A luggage box that a robot slides into lockers needs its far end closed. The end you cover is 494 mm wide and 392 high outside, formed by a folded shell, a floor 62 mm above the lower edge and a low sill, all in 1.5 mm aluminium 5052. They all end flush. Above the sill, one side is open from 100 to 375 mm up.

In a hard stop a bag can lean on your part with its whole weight, 285 N. The fork that lifts the box stops 120 mm short of it. The locker is 900 mm deep for a box of 780, and the box is pushed in with this end first, past painted edges. Travellers touch it. Weight counts against the robot's payload. 600 a year.

Since the fork never reaches this end, the back can be a plain sheet without openings. It covers the full 494 × 392 mm and laps over the ends of shell, floor and sill, so each seam can be stitched with TIG from the outside.

The same alloy and the same 1.5 mm as its neighbours make that welding easy, as both sides melt alike. The sheet weighs 0.8 kg. Above the floor it spans about 494 × 330 mm, with nothing to hold its edge at the open side. I estimate 60 MPa there from a bag's 285 N, and a bulge of about 10 mm, which the locker's depth allows.

The corners are rounded to 3 mm, because this end leads into the locker and hands meet it. It is laser-cut, its edges are broken on both sides, and it is painted with the box after welding. At the top its corners follow the shell's bends. At the bottom shell and sill end in square corners, which would stand out 1.2 mm past the rounding and meet hands and the locker's paint. So I have both corners filed flush with the rounding after welding, before the box is painted, and the filing run out over about 10 mm along the lower edges. The back guides the file and keeps its own shape.

CAD program (CadQuery, mm):

```python
"""Box back."""

import cadquery as cq

BOX_W = 494
BOX_H = 392
BOX_T = 1.5

# After welding, the lower corners of shell and sill are filed flush with its rounding.
result = (
    cq.Workplane("XY")
    .box(BOX_W, BOX_H, BOX_T, centered=(True, False, False))
    .edges("|Z")
    .fillet(2 * BOX_T)
)
```
